Design the hidden link piece that fills the gap between two sprung caps in the ball inside a puzzle cube. Take the ball's middle as datum. The caps' axes stand at 45° either side of the piece's own; their undersides have a radius of 18.5 mm, and each cap ends at a cone about the other's axis, of 40° half angle, with its apex 13.2 mm beyond the middle. The caps' stems are 8 mm across. The piece must hook under both caps, and itself hold down two corner feet, one on each side. These have the same 18.5 mm outer radius and start 4.2 mm from the plane of the caps' axes. Equal cones about the axis square to that plane must stay clear, and tiles pass outside at 23 mm radius. It slides past these, lightly oiled, as the cube is turned. A pulled corner can lift it with up to 37 N. We need 1.8 million a year.

The piece has two jobs at two depths, so it is a cross: a head in the outer shell, from 18.5 to 22.5 mm radius, that lies over both feet, and below it two wings, down to 16 mm radius, that reach under the caps. The wings are 8 mm wide to pass between the feet and stop 4.2 mm from the caps' axes, clear of the stems. That leaves 2.9 mm of hook. With 22 N at each wing's very tip, 64 N mm over 8 x 2.5²/6 = 8.3 mm³ gives 8 MPa, low for ABS.

The head's flanks follow the caps' cones with 0.2 mm of play. The wings' rims are rounded to 0.4 mm, so a cap that stands slightly low rides up instead of catching.

Injection moulding wants even walls, and the crossing would be a thick lump. Two pockets from outside, with a 2.5 mm web between them, and a slot from inside core it out.

The part in CadQuery (millimetres):

```python
"""Free edge."""

from math import radians, sin, sqrt, tan
import cadquery as cq

SIDE = 50
HALF = SIDE / 2
PLAY = 0.2  # between corners, and between all flanks that slide past each other
INSIDE_R = 0.5
DRAFT = 0.6
BALL_R = 22.5
TRACK_R, FOOT_R, RIM_R = 18.5, 16, 0.4
CAP_W = 21
FLANK = 40
WING_W, TIP_R = 8, 2
LAYER_Z = WING_W / 2 + PLAY  # where the feet and wings of a turning layer begin
POCKET_L, POCKET_W, POCKET_R, POCKET_Z, WEB_W = 17, 8.5, 1, 19.5, 2.5
HOLLOW_L, HOLLOW_W, HOLLOW_Z = 10, 4.5, 17.5
NECK_L = 13.2  # beyond it a wing's track has a rounded rim, on which the standing heads ride up


def ball(radius):
    return cq.Workplane("XY").sphere(radius).rotate((0, 0, 0), (0, 1, 0), 90)


def track_cone(tilt, turn, play=0):
    """The cone on which a turning layer passes the standing caps and heads, tilted from z and turned about z."""
    slope = tan(radians(FLANK))
    apex = CAP_W / 2 - sqrt(BALL_R**2 - (CAP_W / 2) ** 2) / slope + play / sin(radians(FLANK))
    cone = cq.Solid.makeCone(-apex * slope, (HALF - apex) * slope, HALF)
    return (
        cq.Workplane(obj=cone)
        .rotate((0, 0, 0), (0, 1, 0), tilt)
        .rotate((0, 0, 0), (0, 0, 1), turn)
    )


# The wings hook under two caps, and the head lies across them on two feet
bottom_w = WING_W - BALL_R * tan(radians(DRAFT))
layers_z = LAYER_Z * sqrt(2)  # where the two turning layers meet
layers = (
    cq.Workplane("XZ")
    .polyline([(0, layers_z), (HALF, layers_z + HALF), (-HALF, layers_z + HALF)])
    .close()
    .extrude(HALF, both=True)
)
wings = (
    cq.Workplane("YZ")
    .polyline([
        (-bottom_w / 2, BALL_R / 2),
        (bottom_w / 2, BALL_R / 2),
        (WING_W / 2, BALL_R),
        (-WING_W / 2, BALL_R),
    ])
    .close()
    .extrude(HALF, both=True)
    .intersect(layers)
    .edges("not (|X or |Y)")
    .fillet(TIP_R)
    .intersect(ball(TRACK_R))
)
neck = wings.intersect(cq.Workplane("XY").box(NECK_L, SIDE, SIDE))
flare = 2 * HOLLOW_Z * tan(radians(DRAFT))
hollow = (
    cq.Workplane("XY")
    .slot2D(HOLLOW_L + flare, HOLLOW_W + flare)
    .workplane(offset=HOLLOW_Z)
    .slot2D(HOLLOW_L, HOLLOW_W)
    .loft(ruled=True)
)
wings = (
    wings.faces(">Z").edges().fillet(RIM_R)
    .union(neck)
    .cut(ball(FOOT_R))
    .cut(hollow)
)

edge = ball(BALL_R).cut(ball(TRACK_R))
for angle in (0, 180):
    edge = edge.intersect(track_cone(45, angle, PLAY)).cut(track_cone(90, angle + 90))
# The creases between the cones run from the inner to the outer sphere
edge = (
    edge.edges()
    .filter(lambda e: abs(e.startPoint().Length - e.endPoint().Length) > 1)
    .fillet(TIP_R)
)
edge = edge.faces(">Z").edges().fillet(RIM_R)

pocket = (
    cq.Workplane("XY", origin=(0, 0, BALL_R))
    .moveTo(POCKET_R - POCKET_W / 2, WEB_W / 2)
    .lineTo(POCKET_W / 2 - POCKET_R, WEB_W / 2)
    .tangentArcPoint((POCKET_W / 2, WEB_W / 2 + POCKET_R), relative=False)
    .lineTo(POCKET_W / 2, (POCKET_L - POCKET_W) / 2)
    .threePointArc((0, POCKET_L / 2), (-POCKET_W / 2, (POCKET_L - POCKET_W) / 2))
    .lineTo(-POCKET_W / 2, WEB_W / 2 + POCKET_R)
    .tangentArcPoint((POCKET_R - POCKET_W / 2, WEB_W / 2), relative=False)
    .close()
    .extrude(POCKET_Z - BALL_R, taper=DRAFT)
)
edge = (
    edge.cut(pocket)
    .cut(pocket.mirror("XZ"))
    .union(wings)
    .faces("|Z")
    .edges()
    .fillet(INSIDE_R)
)

result = edge
```
